Bolted to a gripper's jaw, this finger holds round mouldings through a soft sleeve. The datum is its underside on the gripper's axis, x outward. Two M4 screws with 7 mm washers hold it to the jaw at x = 12.5 and 23.5; when they are slack it must slide 28 mm outward and 1.5 mm inward. Another finger crosses the axis 4 mm above the datum. The upright part is centred at x = 34.5 and carries silicone tube of 7 mm bore, whose end stands 46 mm high. The work pushes it inward with 125 N at 30 mm height or 110 N at 44.5 mm, or outward with about a tenth less, 60 times a minute for two shifts. One per gripper makes 2,000 a year.

The slot decides the material. The foot is 9 × 3.8 mm flat bar, which passes 0.2 mm under the next finger. A 4.2 mm slot leaves 4.8 mm of its width, a section modulus of 11.6 mm³. With 110 N at the tip, 42.6 mm above the foot's middle, that sees about 405 MPa. Mild steel would yield, so I use C45 at 44 HRC. Fatigue at the slot's end is close to the limit and has to be tested.

The bar is bent soft to a 3.5 mm inside radius, slotted, hardened and tempered, then nickel-plated and baked against hydrogen embrittlement.

The slot runs from x = -17.5 to 27, which gives the full adjustment, and 2 mm of tail closes it. The post is 44.5 mm high, so the tube stands 1.5 mm above it. Corners of 2 mm at the tip let the tube slip on.

CAD program (CadQuery, mm):

```python
"""Long finger."""

import cadquery as cq

JAW_INNER = 8
JAW_OUTER = 28
JAW_TOP = 44
JAW_SCREW_PITCH = 11
JAW_MID = (JAW_INNER + JAW_OUTER) / 2
JAW_SCREWS = (JAW_MID - JAW_SCREW_PITCH / 2, JAW_MID + JAW_SCREW_PITCH / 2)
FINGER_W, FINGER_T, FINGER_BEND_R, FINGER_CORNER_R = 9, 3.8, 3.5, 2
POST_OUTER, TAIL_R, TIP_Z = 36.4, 19.5, 90
FINGER_SLOT_W, FINGER_TRAVEL = 4.2, 28
FINGER_INWARD = 1.5  # the slot runs on under the outer screw's head, so that the sleeves can shut to 58.6
SPACER_T = 4
SLEEVE_LIP = 1.5
FINGER_SCREW_D = 4
POST_R = POST_OUTER - FINGER_T / 2
FINGER_SLOT_PLAY = (FINGER_SLOT_W - FINGER_SCREW_D) / 2
FINGER_SLOT_ENDS = (JAW_SCREWS[0] - FINGER_TRAVEL + FINGER_SLOT_PLAY, JAW_SCREWS[1] + FINGER_INWARD - FINGER_SLOT_PLAY)


def level_z(level):
    """The underside of the finger that lies on so many spacers."""
    return JAW_TOP + level * SPACER_T


def post_height(level):
    return TIP_Z - SLEEVE_LIP - level_z(level)


level = 0

height, inner, outer = post_height(level), POST_R - FINGER_T / 2, POST_R + FINGER_T / 2
bend_outer_r = FINGER_BEND_R + FINGER_T

slot = (
    cq.Workplane("XY")
    .center(sum(FINGER_SLOT_ENDS) / 2, 0)
    .slot2D(FINGER_SLOT_ENDS[1] - FINGER_SLOT_ENDS[0] + FINGER_SLOT_W, FINGER_SLOT_W)
    .extrude(FINGER_T)
)

finger = (
    cq.Workplane("XZ")
    .moveTo(-TAIL_R, 0)
    .lineTo(outer - bend_outer_r, 0)
    .tangentArcPoint((outer, bend_outer_r), relative=False)
    .lineTo(outer, height)
    .lineTo(inner, height)
    .lineTo(inner, FINGER_T + FINGER_BEND_R)
    .tangentArcPoint((inner - FINGER_BEND_R, FINGER_T), relative=False)
    .lineTo(-TAIL_R, FINGER_T)
    .close()
    .extrude(FINGER_W / 2, both=True)
    .edges("(|Z and <X) or (|X and >Z)")
    .fillet(FINGER_CORNER_R)
    .cut(slot)
)

result = finger
```
